This lower body of a small charcoal grill holds a loose 0.85 kg ceramic firebox at up to 400 °C; 10,000 are needed a year. Heights are from its underside, which rests on crossed 18 mm bars at 45° and 135°, flush on top, with one central M5 screw; it must not turn on them. The firebox has a ring foot of 43 to 50 mm radius, slotted 5 mm wide and high at 90°, 190° and 350°, and a rim of 72.3 mm radius reaching 124 mm up. A 12.5 mm hoop of 80 mm inside radius, centred 109.5 mm up, clamps 2 mm felt squeezed to 1.5 mm and carries a 1 kg lid, which shuts on a 6 mm wide gasket 126 mm up. A door plate of 73 mm inside radius, centred 25 mm up at 270°, takes M5 screws at ±34.5° and has a 20 × 22 mm window 21 mm left of centre. The body drops through a ring whose screw heads, 77 mm up, leave 76.3 mm radius.

The body must locate everything, yet stay light. I die cast it in A380 with 3 mm walls, tapered so that the plug draws upward, and paint the outside.

- Firebox: the 75.5 mm bore leaves about 3 mm round the rim, so a firebox fired 1% large still fits. Three keys, 3 mm wide and 4 mm high, enter its slots with 1 mm of play each side; their uneven spacing allows one position only.
- Hoop: the groove's floor is at 78.5 mm radius, which gives the felt its 1.5 mm. Ribs of 83.2 mm radius stop the hoop sliding off. They are about 8 mm thick and may be porous, so no hole is put there.
- Bars: four lugs, 2 mm high, straddle one bar with 0.6 mm of play each side.
- Ring: the wall stands upright at 75.6 mm there, 0.7 mm clear of the screw heads.
- Door: a raised seat matches the plate's curve, and the opening is slightly larger than its window.

CAD program (CadQuery, mm):

```python
"""Base."""

from math import cos, radians, sin, tan
import cadquery as cq

WALL = 3
ROOT_ROUND = 0.6
BASE_Z, JOINT_Z = 27, 156.5  # underside of the base; plane in which the gaskets meet
BASE_R, TAPER, BASE_ROUND, SHOULDER_R = 69.2, 6, 5, 78.8
WAIST_Z, WAIST_TOP = 88, 109  # upright behind the cradle ring, clear of its screw heads
GROOVE_R = 80
RIB_R = 83.2
RIB_H = 12
RIM_R = 81
BORE_R, BORE_DRAFT = 75.5, 1  # at the rims
LUG_R, LUG_L, LUG_W, LUG_H, LUG_PLAY = 45, 12, 3, 2, 0.6  # under the floor: they straddle a bar and keep the door in front
KEY_ANGLES = (90, 190, 350)
KEY_L = 16
KEY_W = 3
KEY_H = 4
GASKET_T = 3.3
GROOVE_W = 13.5
LOWER_BAND_Z = 136.5
BASE_RIM_Z = JOINT_Z - GASKET_T
DIMPLE_L, DIMPLE_W, DIMPLE_DEPTH = 12, 7, 1
DIMPLE_SLANTS = (35, -50, 80, -15, 55, -75, 10)
BASE_ROWS, BASE_DIMPLES = range(42, 91, 12), 30
FELT_W = 12
FELT_T = 2
FELT_SQUEEZE = 0.5
FELT_R = GROOVE_R - FELT_T + FELT_SQUEEZE
CORNER = 3
STRAP_W = 18
LEG_ANGLES = (45, 135, 225, 315)
DOOR_Z = 52
DOOR_R = 73
DOOR_H = 37
DOOR_ANGLE = 41.5
DOOR_CORNER = 4
DOOR_SCREW_ANGLE = 34.5
WINDOW_FROM, WINDOW_TO, WINDOW_H = -25, -8.5, 22
INNER_DRAFT = 3
FOOT_R = 50
FOOT_W = 7
FLOOR_Z = BASE_Z + WALL
M5_HOLE = 5.5


def slope(angle):
    return tan(radians(angle))


def radial(angle, r, z=0):
    """A place r from the upright axis whose z points outward and whose x is level."""
    c, s = cos(radians(angle)), sin(radians(angle))
    return cq.Plane(origin=(r * c, r * s, z), xDir=(-s, c, 0), normal=(c, s, 0)).location


def wall_r(z):
    return BASE_R + (z - BASE_Z) * slope(TAPER)


DOOR = cq.Plane(
    origin=(0, 0, DOOR_Z + wall_r(DOOR_Z) * slope(TAPER)),
    xDir=(0, -cos(radians(TAPER)), -sin(radians(TAPER))),
    normal=(0, -sin(radians(TAPER)), cos(radians(TAPER))),
)
DOOR_SCREWS = [DOOR.location * radial(side * DOOR_SCREW_ANGLE, DOOR_R) for side in (-1, 1)]


def dimples(places):
    """Shallow oval dents, as if pressed by the rim of a wheel, each slanted another way."""
    across, along = ((size**2 / 4 + DIMPLE_DEPTH**2) / (2 * DIMPLE_DEPTH) for size in (DIMPLE_W, DIMPLE_L))
    tool = (
        cq.Workplane("XY")
        .moveTo(along - across, 0)
        .circle(across)
        .revolve(60, (0, 0, 0), (0, 1, 0))
        .rotate((0, 0, 0), (0, 1, 0), 60)
        .translate((0, 0, along - DIMPLE_DEPTH))
        .val()
    )
    return [
        tool.moved(place * cq.Location((0, 0, 0), (0, 0, 1), DIMPLE_SLANTS[k % len(DIMPLE_SLANTS)]))
        for k, place in enumerate(places)
    ]


def door_span(angle):
    return DOOR_R * sin(radians(angle))


def window(margin=0):
    left, right = door_span(WINDOW_FROM), door_span(WINDOW_TO)
    return (
        cq.Sketch()
        .push([((left + right) / 2, 0)])
        .rect(right - left + 2 * margin, WINDOW_H + 2 * margin)
        .reset()
        .vertices()
        .fillet(CORNER + margin)
    )


def groove(z):
    """Corners (r, z) of the seat for a band and its felt, from below."""
    floor = FELT_W / 2 + 0.3
    return (GROOVE_R, z - GROOVE_W / 2), (FELT_R, z - floor), (FELT_R, z + floor), (GROOVE_R, z + GROOVE_W / 2)


def has_radius(r):
    return lambda edge: abs(edge.radius() - r) < 1e-6


def roots(z):
    """Selects the edges at height z that lie within the rounded rim of the floor."""
    reach = FOOT_R + FOOT_W
    return cq.selectors.BoxSelector((-reach, -reach, z - 0.1), (reach, reach, z + 0.1), boundingbox=True)


def base_shell():
    low, high = LOWER_BAND_Z - GROOVE_W / 2, LOWER_BAND_Z + GROOVE_W / 2
    shoulder, waist = low - RIB_H, wall_r(WAIST_Z)
    seat = groove(LOWER_BAND_Z)
    base = (
        cq.Workplane("XZ")
        .moveTo(0, BASE_Z)
        .lineTo(BASE_R, BASE_Z)
        .lineTo(waist, WAIST_Z)
        .lineTo(waist, WAIST_TOP)
        .lineTo(SHOULDER_R, shoulder)
        .threePointArc((RIB_R, low - RIB_H / 2), (GROOVE_R, low))
        .lineTo(*seat[1])
        .lineTo(*seat[2])
        .lineTo(*seat[3])
        .threePointArc((RIB_R, (high + BASE_RIM_Z) / 2), (RIM_R, BASE_RIM_Z))
        .lineTo(BORE_R, BASE_RIM_Z)
        .lineTo(BORE_R - (BASE_RIM_Z - low) * slope(BORE_DRAFT), low - RIB_H / 2)
        .lineTo(waist - WALL + 0.4, WAIST_TOP)
        .lineTo(waist - WALL, WAIST_Z)
        .lineTo(wall_r(FLOOR_Z) - WALL, FLOOR_Z)
        .lineTo(0, FLOOR_Z)
        .close()
        .revolve(360, (0, 0, 0), (0, 1, 0))
    )
    base = base.edges("%CIRCLE").filter(has_radius(BASE_R)).fillet(BASE_ROUND)
    base = base.edges("%CIRCLE").filter(has_radius(wall_r(FLOOR_Z) - WALL)).fillet(BASE_ROUND - WALL)
    base = base.edges("%CIRCLE").filter(has_radius(FELT_R)).fillet(ROOT_ROUND)

    key = (
        cq.Workplane("XY", origin=(0, 0, FLOOR_Z))
        .center(FOOT_R - FOOT_W / 2, 0)
        .slot2D(KEY_L, KEY_W)
        .extrude(KEY_H, taper=2 * INNER_DRAFT)
    )
    for angle in KEY_ANGLES:
        base = base.union(key.rotate((0, 0, 0), (0, 0, 1), angle))
    base = base.edges(roots(FLOOR_Z)).fillet(ROOT_ROUND)

    leg = radians(LEG_ANGLES[0])
    underside = cq.Plane(origin=(0, 0, BASE_Z), xDir=(cos(leg), sin(leg), 0), normal=(0, 0, -1))
    lugs = (
        cq.Workplane(underside)
        .rarray(2 * LUG_R, STRAP_W + 2 * LUG_PLAY + LUG_W, 2, 2)
        .slot2D(LUG_L, LUG_W)
        .extrude(LUG_H, taper=2 * INNER_DRAFT)
    )
    return base.union(lugs).edges(roots(BASE_Z)).fillet(ROOT_ROUND)


def base_casting():
    base = base_shell()
    places = []
    for row, z in enumerate(BASE_ROWS):
        for k in range(BASE_DIMPLES):
            turn = (k + row % 2 / 2) * 360 / BASE_DIMPLES
            if z - DIMPLE_W > DOOR_Z + DOOR_H / 2 or abs(turn - 270) > DOOR_ANGLE + 5:
                places.append(radial(turn, wall_r(z), z) * cq.Location((0, 0, 0), (1, 0, 0), TAPER))
    base = cq.Workplane(obj=base.val().cut(*dimples(places)).clean())

    # the door's bed
    seat = (
        cq.Workplane("XZ", origin=(0, 0, DOOR_Z + 0.5))
        .rect(2 * door_span(DOOR_ANGLE) - 2, DOOR_H - 4)
        .extrude(RIB_R)
        .edges("|Y")
        .fillet(DOOR_CORNER)
        .intersect(cq.Workplane(DOOR).cylinder(2 * DOOR_H, DOOR_R))
        .cut(cq.Workplane(DOOR).cylinder(2 * DOOR_H, DOOR_R - WALL + 1))
    )
    opening = (
        cq.Workplane("XZ", origin=(0, -(DOOR_R + 2), DOOR_Z))
        .placeSketch(window(margin=1))
        .extrude(-6 * WALL, taper=INNER_DRAFT)
    )
    return base.union(seat).cut(opening)


base = base_casting()
for place in [*DOOR_SCREWS, cq.Location((0, 0, FLOOR_Z))]:
    base = base.cut(cq.Workplane(cq.Plane(place)).cylinder(4 * WALL, M5_HOLE / 2))

result = base
```
